A hydraulic cylinder lifts a grain boom from the side. The part joins the cylinder's two lugs to two upright cheeks that reach out from the boom. The datum is the centre of the cylinder's eye.

- The lugs are 9.5 mm plates, 40 apart, with feet 62 long in the boom's direction. They hang under the part; its lower face is 42 above the eye.
- The cheeks are 12.7 thick, 90 apart between centres along the boom, midway over the eye. They stand on the part and end 45 beyond the eye, away from the boom. Their lower edges are cut to suit.
- At the part's height, the boom's tube begins 185 from the eye.
- Load: up to 11.3 kN at the eye, many times a day. It pushes up and outward along the boom, 41° from upright with the boom level and 62° from square to the part with it raised.
- 200 a year.

The load passes from lugs to cheeks over a short gap, so a flat plate is enough: mild steel, laser-cut, 195 × 114 × 9.53.

The width of 114 leaves almost 6 mm outside each cheek for a weld. The length runs from the cheeks' ends to 150 on the boom's side of the eye. This ties the cheeks together and stops 35 short of the tube, so the thin tube gets no point load.

The slanting force also tips the lugs, so the outer cheek carries more than half: with the boom level, 8.5 / 2 + 7.4 × 47 / 90 = 8.1 kN. From the lugs' feet to the cheek's middle is 14 mm, which gives 113 Nm. If 100 mm of the plate works, the stress is 113,000 / 1,514 = 75 MPa, about a third of yield. A 6.35 plate would see 168 MPa, which leaves little for shocks. The corners are rounded to 6 mm.

CAD program (CadQuery, mm):

```python
"""Fork plate. The origin lies on its lower face, 42 above the centre of the eye; x points away from the boom, y along it, z up."""

import cadquery as cq

SLAB = 9.53
CHEEK_AT = (335, 425)

result = (
    cq.Workplane("XY")
    .box(195, CHEEK_AT[1] - CHEEK_AT[0] + 24, SLAB, centered=(False, True, False))
    .translate((-150, 0, 0))
    .edges("|Z")
    .fillet(6)
)
```
